A thrust-bearing deck stands above the floor of a robot's frame on three posts, with a belt running between them. Please design the post.

Datum is the seat in the floor: a flat recess 34 mm across with a 22 mm hole 6.5 mm deeper, and an M16 thread below that. The deck's underside lies 68 mm above the seat. It has a 22 mm hole 6.5 mm deep, then a 17.5 mm hole through to the top. The posts alone must locate the deck sideways.

The lift screw pulls the deck upward with up to 45 kN, of which the most heavily loaded post position takes 19 kN. The joint must not open. It sits inside covers, with some grease about. 180 a year.

The pull is upward, so a post alone can't hold the deck; something must clamp it. I make the post a sleeve, 32 mm outside with a 17 mm bore, and run an M16 screw down through deck and post into the floor. Tightened to about 80 kN, it keeps the joint shut against 19 kN.

The smallest bearing area is the ring between the 22 mm holes and the post's chamfered edge, 31 mm across. That is 375 mm², so 213 MPa, within what S355 bears.

Each end has a spigot of 21.96 mm, 6 mm long, which locates the deck. The holes are 6.5 mm deep, so the load goes through the shoulders and never the spigots. The shoulders are 68 mm apart, and all three posts of a set must match in that length. All of it is turned from bar.

CAD program (build123d, mm):

```python
"""Deck post."""

import math
from functools import cache
from build123d import *

COLUMN_TOP = 740
BASE_HEIGHT = 55
BASE_TOP = COLUMN_TOP + BASE_HEIGHT
OUTPUT = (360, 56)
TURNTABLE, TURNTABLE_Z = (410, 39), BASE_TOP + OUTPUT[1]
FLOOR_Z = TURNTABLE_Z + TURNTABLE[1]
FLOOR = 20
FLOOR_TOP = FLOOR_Z + FLOOR
POST_SEAT = (34, 1)
LIFT_SCREW_AT = (310, 0, 911)
COVER_AT = {"Lift": 38, "Reach": 62}
COVER_FLANGE = 13
HOUSING_FLANGE = 15
SEAT_AT = {axis: at + COVER_FLANGE + HOUSING_FLANGE for axis, at in COVER_AT.items()}  # where the housing bears on the frame
POST_SPIGOT = (22, 6)
FIT = 0.04  # play of a pilot, off the shaft
DECK_POST = (32, 17)


def discs_of(corners):
    """The circles that round the corners (x, y, radius); a right turn has a negative radius."""
    discs = []
    for before, (x, y, *r), after in zip([corners[-1], *corners], corners, [*corners[1:], corners[0]]):
        if not r or not r[0]:
            discs.append((x, y, 0))
            continue
        a, b = Vector(x - before[0], y - before[1]).normalized(), Vector(after[0] - x, after[1] - y).normalized()
        centre = Vector(x, y) + (b - a) * (r[0] / abs(a.cross(b).Z))
        discs.append((centre.X, centre.Y, math.copysign(r[0], a.cross(b).Z)))
    return discs


def tangents(discs):
    """The straights of a string laid anticlockwise round the circles: start, end and heading of each."""
    lines = []
    for (x0, y0, r0), (x1, y1, r1) in zip(discs, discs[1:]):
        heading = math.atan2(y1 - y0, x1 - x0) + math.asin((r0 - r1) / math.hypot(x1 - x0, y1 - y0))
        out = Vector(math.sin(heading), -math.cos(heading))
        lines.append((Vector(x0, y0) + out * r0, Vector(x1, y1) + out * r1, heading))
    return lines


def string(discs):
    edges, lines = [], tangents(discs)
    for k, (start, end, heading) in enumerate(lines):
        if (end - start).length > 1e-6:
            edges.append(Edge.make_line(start, end))
        if k + 1 < len(lines) and (lines[k + 1][0] - end).length > 1e-6:
            edges.append(Edge.make_tangent_arc(end, (math.cos(heading), math.sin(heading), 0), lines[k + 1][0]))
    return edges


def face_of(edges, plane):
    face = Face(Wire(edges))
    return plane * (face if face.normal_at().Z > 0 else -face)


def wrap(discs, plane=Plane.XY):
    """The face inside a closed string round the circles (x, y, radius)."""
    edges = string([*discs, *discs[:2]])
    return face_of(edges[:len(edges) - len(string(discs[:2]))], plane)


def outline(corners, plane=Plane.XY):
    return wrap(discs_of(corners), plane)


def half_section(corners):
    """The section of a turned piece from its corners (diameter, z, chamfer)."""
    points = []
    for before, (d, z, *c), after in zip([corners[-1], *corners], corners, [*corners[1:], corners[0]]):
        here = Vector(d / 2, z)
        points += [here + (Vector(n[0] / 2, n[1]) - here).normalized() * c[0] for n in (before, after)] if c else [here]
    return outline([(p.X, p.Y) for p in points], Plane.XZ)


@cache
def make_deck_post():
    """Its spigots locate the deck on the floor."""
    (d, bore), spigot, end, length = DECK_POST, POST_SPIGOT[0] - FIT, POST_SPIGOT[1], LIFT_SCREW_AT[2] + SEAT_AT["Lift"] - FLOOR_TOP + POST_SEAT[1]
    with BuildPart() as post:
        revolve(half_section([(bore, -end), (spigot, -end, 0.5), (spigot, 0), (d, 0, 0.5), (d, length, 0.5), (spigot, length), (spigot, length + end, 0.5), (bore, length + end)]), Axis.Z)
    return post.part


result = make_deck_post()
```
